Design the outer shell of the left front door of a heated printer cabinet, 1284 mm high, between two 4 mm seams whose middles are 645 mm apart; the hinge pins stand over the left one, and the door's back must stay 4 mm clear of a frame 22 mm behind its front face. From the pin line and the lower edge, M5 hinge screws sit at 16 mm and heights of 134.5, 168.5, 1237 and 1271 mm, a glass pane of 533 x 1176 x 5 mm is centred at 322.5 and 646.5 mm, and a flush pull with a body of 36.4 x 78.4 mm and M3 screws 90 mm apart, one above the other, at 612 and 855.5 mm. The pane, 7.8 kg, lies between gaskets squeezed to 5 mm each, held by a 1.5 mm inner frame; the hand pulls with up to 38 N, the chamber is at 70 °C, and 150 are needed a year.

The door is a shallow pan of 1.5 mm DC01 sheet, 641 x 1284 mm, laser-cut and folded up on all four edges. The folds stiffen a face that is mostly window, and they hide the glass and its frame from the side. Their depth of 18 mm is the sum of what lies inside: 1.5 mm of skin, 15 mm of glass and gaskets, 1.5 mm of frame. That also leaves the 4 mm behind the door.

The window is 509 x 1152 mm, so the sheet laps the pane by 12 mm all round. The side borders are 66 mm wide, enough for the pull: its 37 x 79 mm cut-out has 0.3 mm of play round the body and leaves 16.5 mm of sheet beside the window.

Each fold stops 3 mm short of the corners, so neighbouring bends don't run into each other. Four 5.5 mm holes pass the hinge screws, and two of 3.4 mm those of the pull.

CAD program (OpenSCAD, mm):

```openscad
// Left door skin.

$fn = 96;

WIDTH = 1600;
SIDE = WIDTH / 2;
T = 1.5;
SEAM = 4;
LEFT_POST = 95;
RIGHT_POST = 215;
BOSS_L = 15;
// clearance holes, ISO 273 medium
CLEAR_M3 = 3.4;
CLEAR_M5 = 5.5;
CASTOR_H = 77;
CASTOR_PAD = [80, 30, 15];
FRAME_TOP = 1358;
BASE_Z = CASTOR_H + CASTOR_PAD[2];
SKIN_Z0 = BASE_Z - BOSS_L - T;
SKIN_Z1 = FRAME_TOP + T;
SKIN_H = SKIN_Z1 - SKIN_Z0;
DOOR_SEAMS = [-SIDE + LEFT_POST, SIDE - RIGHT_POST];
DOOR_MID = (DOOR_SEAMS[0] + DOOR_SEAMS[1]) / 2;
DOOR_W = DOOR_MID - DOOR_SEAMS[0] - SEAM;
DOOR_T = BOSS_L + 2 * T;
STILE = 66;
WINDOW_Z = 722;
WINDOW_H = 1152;
WINDOW_W = DOOR_W - 2 * STILE;
HINGE = 60;
HINGE_HOLES = [32, 34];
HINGE_ZS = [227, SKIN_Z1 - HINGE / 2];
PULL_CUTOUT = [37, 79];
PULL_SCREWS = 90;
PULL_FROM_SEAM = 33;
PULL_Z = 931;
eps = 0.01;

function span(length, middle = 0) = [middle - length / 2, middle + length / 2];

function arc(centre, r, from, to, steps = $fn / 4) =
    [for (i = [0 : steps])
        let (a = from + (to - from) * i / steps)
        centre + r * [cos(a), sin(a)]];

// A rectangular opening through the sheet on z = 0.
module window(size, x, y) {
    translate([x, y, T / 2])
        cube([size[0], size[1], T + 2 * eps], center = true);
}

// A round hole through the sheet on z = 0.
module drill(d, x, y) {
    translate([x, y, -eps])
        cylinder(d = d, h = T + 2 * eps);
}

// Section of a sheet with both edges folded up; bends are t inside and 2 * t outside.
module fold(w, deep, t = T) {
    left = [-w / 2 + 2 * t, 2 * t];
    right = [w / 2 - 2 * t, 2 * t];
    polygon(concat(
        [[-w / 2, deep]],
        arc(left, 2 * t, 180, 270),
        arc(right, 2 * t, 270, 360),
        [[w / 2, deep], [w / 2 - t, deep]],
        arc(right, t, 360, 270),
        arc(left, t, 270, 180),
        [[-w / 2 + t, deep]]
    ));
}

// A sheet on z = 0 with its four edges folded up.
module pan(w, h, deep, t = T) {
    rotate([90, 0, 0])
        linear_extrude(height = h - 4 * t, center = true)
            fold(w, deep, t);
    rotate([90, 0, 90])
        linear_extrude(height = w - 4 * t, center = true)
            fold(h, deep, t);
}

module pull_cutout(x, y) {
    window(PULL_CUTOUT, x, y);
    for (v = span(PULL_SCREWS, y))
        drill(CLEAR_M3, x, v);
}

// Its face lies on z = 0 with its middle at the origin; y is up, and the hinges are at +x.
// The pin line is at x = 322.5, and the lower edge at y = -642.
module left_door_skin() {
    middle = SKIN_Z0 + SKIN_H / 2;
    seam = (DOOR_W + SEAM) / 2;
    difference() {
        pan(DOOR_W, SKIN_H, DOOR_T);
        window([WINDOW_W, WINDOW_H], 0, WINDOW_Z - middle);
        for (z = HINGE_ZS, y = span(HINGE_HOLES[1], z - middle))
            drill(CLEAR_M5, seam - HINGE_HOLES[0] / 2, y);
        pull_cutout(PULL_FROM_SEAM - seam, PULL_Z - middle);
    }
}

left_door_skin();
```
